This is the light-work blade of a folding knife. It shares its layer with a neighbour from the opposite end. Datum: this blade's pivot centre, x toward the open point, y toward the back.

- It runs on a 2.3 mm pin, between plates 2.15 mm apart.
- A spring bears down at y = 3.4, from x = −3.5 to 3.9, and ends in a face at x = 4.2, from y = 4.9 to 6.2, which stops the open blade. Shut, the stop is the spring's inner edge at (−11, 3.6).
- Beyond 27 mm from the pivot the shut neighbour lies on the far side, aslant: its near face is 0.9 mm short of the layer's middle at 33 mm, and comes up to the middle at 51 mm.
- The handle ends at x = 6.4, and the blade must reach 40 mm past it.

Allow for 50 N at mid-edge, 20 N sideways at the point, and opening by thumbnail. Owners keep it oiled and use an ordinary stone. We build 60,000 a year.

Since the neighbour lies on the far side of the layer, I grind this blade 0.3 mm off the middle of its tang, toward the near plate, and bend it a further 0.2° the same way. Its spine still crosses the layer's middle by 0.25 mm at 27 mm, but the neighbour slants away there, and the two come nearest toward this blade's point, where they still pass over 0.3 mm apart. That is enough without a strong crink, and the blade still looks straight.

It is blanked from O1 tool steel, 2.12 mm thick at the tang, and hardened to 58 HRC for an edge that an ordinary stone can restore. Bevels of 2.4° a side leave 1.34 mm at the root of the spine. With 20 N at the point, 746 N·mm over 1.14 mm³ gives about 650 MPa there, well within the steel. The tip is worked harder: 1 mm back from the point, 20 N·mm over 0.016 mm³ gives about 1,250 MPa, which the steel still bears at 58 HRC, but with less to spare. Half a millimetre back, 10 N·mm over 0.0044 mm³ gives about 2,300 MPa, which it does not bear: as drawn, the very tip would bend or chip under 20 N. The last half-millimetre must be stoned off. Then, 1 mm back from the blunted end, 20 N·mm over 0.031 mm³ gives about 650 MPa, as at the root. The point is 50.6 mm out, so the reach is 44 mm.

Flats 3.4 mm from the pivot hold the blade open and shut, with a 4.2 mm round between them. The nick is on the near face, where the neighbour does not cover it.

The model, in CadQuery:

```python
"""Pen blade. The near plate lies toward -z."""

import cadquery as cq
from math import copysign, cos, degrees, radians, sin, sqrt, tan

TANG_T = 2.12
PIVOT_HOLE = 2.4
FLAT, HEEL_R, FRONT_FLAT, RELIEF = 3.4, 0.5, 8, 2
SHOULDER, SPINE, ROOT_R, KICK_R = 4.2, 6.2, 0.4, 0.9
HEEL_LAND, TIP_LAND, HONE = 0.6, 0.28, 20  # the thickness that the flat bevels leave at the edge; the honed bevel a side
SPINE_LAND, SPINE_BEVEL, RUN_OUT = 0.7, 35, 10  # the spine's corners are ground off, and lead a neighbour's edge past
PLUNGE_R, KNEE, EDGE_STOCK = 0.4, 1, 0.15
NICK_R, NICK_DEPTH, NICK_WALL, NICK_RAMP = 40, 0.45, 10, 58  # struck along an arc: a near-square wall toward the spine, and a ramp


class PEN:
    lift, kick, choil = 0.8, (10.5, -5.5), 0.6
    plunge, heel, belly, tip = 12.3, -2.5, (35.5, -3.6), (50.6, 0.6)
    spine, nose, hump_r = ((12.3, 6.3), (39.5, 5.4)), (45.5, 3.3), 20
    grind, offset, crink, shut = 2.4, -0.3, -0.2, 8.5
    nick, nick_face = (29.6, 4.6), -1


def slope(angle):
    return tan(radians(angle))


def turned(point, angle):
    (x, y), a = point, radians(angle)
    return cq.Vector(x * cos(a) - y * sin(a), x * sin(a) + y * cos(a))


def cutting_edge(b, skip=0):
    """From the plunge, or so far past it, round the belly, and on past the point."""
    heel = cq.Vector(b.plunge, b.heel)
    start = heel + (cq.Vector(*b.belly) - heel).normalized() * skip
    edge = cq.Workplane("XY").moveTo(start.x, start.y).lineTo(*b.belly).tangentArcPoint(b.tip, relative=False)
    ahead = edge.val().tangentAt(1)
    return edge.line(ahead.x, ahead.y).wire().val()


def shoulder(y):
    """A point of the shoulder. It stands square to the back flat, so that the spring's tip drops past it freely."""
    return SHOULDER - (SPINE - y) * slope(RELIEF), y


def hump_ends(b, tip):
    """Where the hump's rounding leaves the nose, and where it meets the straight spine."""
    root, hump = (cq.Vector(*p) for p in b.spine)
    way = (root - hump).normalized()
    inward = cq.Vector(-way.y, way.x)
    nose = cq.Edge.makeThreePointArc(cq.Vector(*tip), cq.Vector(*b.nose), hump)
    middle, nose_r = nose.arcCenter(), nose.radius()
    gap = hump + inward * b.hump_r - middle
    along = gap.dot(way)
    run = -along - sqrt(along**2 - gap.dot(gap) + (nose_r - b.hump_r) ** 2)
    center = hump + inward * b.hump_r + way * run
    on_nose = middle + (center - middle).normalized() * nose_r
    on_spine = hump + way * run
    return (on_nose.x, on_nose.y), (on_spine.x, on_spine.y)


def blade_outline(b):
    """The blank: tang, kick, choil, edge and spine."""
    tang_r = FLAT + b.lift
    back_heel = (-sqrt(tang_r**2 - FLAT**2), FLAT)
    front = turned((back_heel[0], -FLAT), -b.shut)
    waist = front + turned((FRONT_FLAT, 0), RELIEF - b.shut)
    front_heel = (front.x, front.y)
    root = shoulder(FLAT - (SHOULDER - back_heel[0]) * slope(RELIEF))
    choil = (b.plunge, b.heel + b.choil)
    start, belly, tip = ((x, y - EDGE_STOCK) for x, y in ((b.plunge + 1.5 * b.choil, b.heel), b.belly, b.tip))
    on_nose, on_spine = hump_ends(b, tip)
    blank = (
        cq.Workplane("XY", origin=(0, 0, -SPINE))
        .moveTo(*back_heel)
        .threePointArc((-tang_r, 0), front_heel)
        .lineTo(waist.x, waist.y)
        .lineTo(*b.kick)
        .lineTo(*choil)
        .lineTo(*start)
        .lineTo(*belly)
        .tangentArcPoint(tip, relative=False)
        .threePointArc(b.nose, on_nose)
        .tangentArcPoint(on_spine, relative=False)
        .lineTo(*b.spine[0])
        .lineTo(SHOULDER, SPINE)
        .lineTo(*root)
        .close()
        .extrude(2 * SPINE)
    )
    for (x, y), radius in ((back_heel, HEEL_R), (front_heel, HEEL_R), (root, ROOT_R), ((SHOULDER, SPINE), ROOT_R),
                           (b.kick, KICK_R), (choil, b.choil)):
        blank = blank.edges(cq.selectors.NearestToPointSelector((x, y, 0))).fillet(radius)
    return blank


def spine_line(b):
    """From the point and over the hump; it runs out of the spine before the plunge."""
    root, hump = (cq.Vector(*p) for p in b.spine)
    run_out = root - (root - hump).normalized() * RUN_OUT
    on_nose, on_spine = hump_ends(b, b.tip)
    return (
        cq.Workplane("XY")
        .moveTo(*b.tip)
        .threePointArc(b.nose, on_nose)
        .tangentArcPoint(on_spine, relative=False)
        .lineTo(run_out.x, run_out.y)
        .tangentArcPoint((root.x + KNEE, root.y + 1), relative=False)
        .wire()
        .val()
    )


def taper(b):
    """The flat bevels close in toward the point by this angle a side, so that the blade is strongest at its root."""
    return degrees((HEEL_LAND - TIP_LAND) / 2 / (b.tip[0] - b.plunge - KNEE))


def bevels(b):
    """Two flat bevels, two on the spine and two honed ones, each as (path, rise toward the point, height, angle)."""
    pairs = ((cutting_edge(b), taper(b), HEEL_LAND, b.grind), (spine_line(b), 0, SPINE_LAND, SPINE_BEVEL), (cutting_edge(b, b.choil), 0, 0, HONE))
    return [(path, rise := b.crink - face * closing, b.offset + face * land / 2 - (b.plunge + KNEE) * slope(rise), face * angle)
            for path, closing, land, angle in pairs for face in (1, -1)]


def ground_away(path, rise, z, angle):
    """What the wheel takes off as it follows the path. A flat bevel's wheel leaves a radius at the plunge."""
    is_flat = abs(angle) < HONE
    reach, clear = 2 * SPINE if is_flat else TANG_T, copysign(SPINE, angle)
    start, way = path.startPoint(), path.tangentAt(0)
    cut = (
        cq.Workplane(cq.Plane(origin=(start.x, start.y, z), xDir=(-way.y, way.x, 0), normal=(way.x, way.y, 0)))
        .polyline([(-1, -slope(angle)), (reach, reach * slope(angle)), (reach, clear), (-1, clear)])
        .close()
        .sweep(path, transition="transformed")
    )
    if is_flat:
        cut = cut.edges(cq.selectors.NearestToPointSelector((start.x, start.y + reach / 2, z))).fillet(PLUNGE_R)
    return cut.rotate((0, 0, 0), (0, 1, 0), -rise)


def crinked_strip(b, thickness):
    knee, run = b.plunge + KNEE, b.tip[0]
    middle = ((-2 * SPINE, 0), (knee, 0), (knee + run, run * slope(b.crink)))
    return (
        cq.Workplane("XZ", origin=(0, 2 * SPINE, 0))
        .polyline([(x, z - thickness / 2) for x, z in middle] + [(x, z + thickness / 2) for x, z in middle[::-1]])
        .close()
        .extrude(4 * SPINE)
    )


def nail_nick(b):
    """The room that the nick's punch takes."""
    (x, y), knee = b.nick, b.plunge + KNEE
    to_edge = cutting_edge(b).distance(cq.Vertex.makeVertex(x, y, 0))
    half = HEEL_LAND / 2 - (x - knee) * slope(taper(b)) + to_edge * slope(b.grind)
    root = b.nick_face * b.offset + half - NICK_DEPTH
    top, axis = b.nick_face * (root + TANG_T), b.nick_face * (root + NICK_R)
    return (
        cq.Workplane("YZ", origin=(x, 0, 0))
        .polyline([(y, b.nick_face * root), (y + TANG_T * slope(NICK_WALL), top), (y - TANG_T * slope(NICK_RAMP), top)])
        .close()
        .revolve(360, (y, axis, 0), (y + 1, axis, 0))
        .rotate((knee, 0, 0), (knee, 1, 0), -b.crink)
    )


b = PEN

strip, cuts = crinked_strip(b, TANG_T), [*(ground_away(*bevel) for bevel in bevels(b)), nail_nick(b)]
part = blade_outline(b).intersect(strip).cut(cq.Workplane("XY").cylinder(2 * SPINE, PIVOT_HOLE / 2))
for cut in cuts:
    part = part.cut(cut)

result = part
```
